Two swinging arms draw the pull rod of a hand rivet setter through this crosshead. Distances run back from the rod's rear end face, which is 12.9 mm across and tapped M10 x 1, 16.5 mm deep.

Each arm carries a hard bush, 9 mm across and 23.8 mm long, which stands upright beside the rod's axis. Both bushes are centred at 9.6 mm. As the arms swing, the bushes' distance from the axis varies between 9 and 11 mm, and the crosshead must allow that. They pull it back with 3.5 kN each, and push it forward lightly when the tool is opened.

The arms' plates lie above and below, 24 mm apart inside, and should stop the crosshead from turning. Lugs stand 15 mm either side of the axis, and links pass at 23 mm. It is tightened to 25 N m. Oiled, some dust; 10,000 a year.

A spool answers the sideways swing: the bushes roll and slide in a groove round it, with no further pivots. The groove is 9.2 mm wide for the 9 mm bushes. Its neck is 8.2 mm across, which leaves 0.4 mm when the bushes come closest, and carries 7000 / 52.8 = 133 MPa. Its corners have 1 mm radii.

The rear flange takes the pull and is 6.5 mm thick; the front one only opens the tool and is 5. At 27.4 mm across, the flanges reach past the bushes' outermost line of contact and clear the lugs by 1.3 mm. Two flats, 23.2 mm apart, key the spool between the arm plates.

The stud is 13.5 mm long, with a radiused relief at its shoulder.

The groove must resist wear and the stud must stay tough. So I turn it from 16MnCr5, mill the flats, and case harden all but the stud. The groove is then ground and the piece zinc plated.

The model, in FreeCAD:

```python
"""Crosshead. A spool whose groove takes the drive bushes; its stud screws into the rod, and its flats key it between the arm plates."""

import FreeCAD as App
import Part
from FreeCAD import Vector

BUSH_D = 9
ARM_GAP = 24
FINE = 1
SPOOL_D, SPOOL_FLATS, SPOOL_EDGE, FRONT_FLANGE, REAR_FLANGE, GROOVE = 27.4, ARM_GAP - 0.8, 1, 5, 6.5, BUSH_D + 0.2
NECK_D, NECK_R, STUD_D, STUD_L, RELIEF_R = 8.2, 1, 10, 13.5, 0.8  # stud M10 x 1
SPOOL_L = FRONT_FLANGE + GROOVE + REAR_FLANGE


def turned(profile):
    """A solid of revolution about z, from (radius, z) corners."""
    points = [Vector(r, 0, z) for r, z in profile]
    face = Part.Face(Part.makePolygon(points + points[:1]))
    return face.revolve(Vector(0, 0, 0), Vector(0, 0, 1), 360)


def threaded_end(d, pitch, shoulder, tip, ramp=0):
    """The corners of an outside thread, from its relief at the shoulder to its chamfered tip."""
    way, root = (1 if tip > shoulder else -1), d / 2 - 0.7 * pitch
    return [(root, shoulder), (root, shoulder + way * 1.6 * pitch), (d / 2, shoulder + way * (1.6 * pitch + ramp)), (d / 2, tip - way * 0.7 * pitch), (root, tip)]


def circles(shape):
    """The circular edges of a shape."""
    return [e for e in shape.Edges if isinstance(e.Curve, Part.Circle)]


STUD = threaded_end(STUD_D, FINE, 0, -STUD_L, ramp=1.2)

rim, neck = SPOOL_D / 2, NECK_D / 2
spool = turned([(0, -STUD_L), *STUD[::-1], (rim - SPOOL_EDGE, 0), (rim, SPOOL_EDGE), (rim, FRONT_FLANGE), (neck, FRONT_FLANGE), (neck, FRONT_FLANGE + GROOVE), (rim, FRONT_FLANGE + GROOVE), (rim, SPOOL_L - SPOOL_EDGE), (rim - SPOOL_EDGE, SPOOL_L), (0, SPOOL_L)])
spool = spool.makeFillet(NECK_R, [e for e in circles(spool) if abs(e.Curve.Radius - neck) < 0.01])
spool = spool.makeFillet(RELIEF_R, [e for e in circles(spool) if e.Curve.Radius < STUD_D / 2 - 0.1 and abs(e.Curve.Center.z) < 0.01])
spool = spool.common(Part.makeBox(SPOOL_D + 2, SPOOL_FLATS, 3 * SPOOL_L, Vector(-SPOOL_D / 2 - 1, -SPOOL_FLATS / 2, -1.5 * SPOOL_L)))

result = spool
Part.show(result)
```
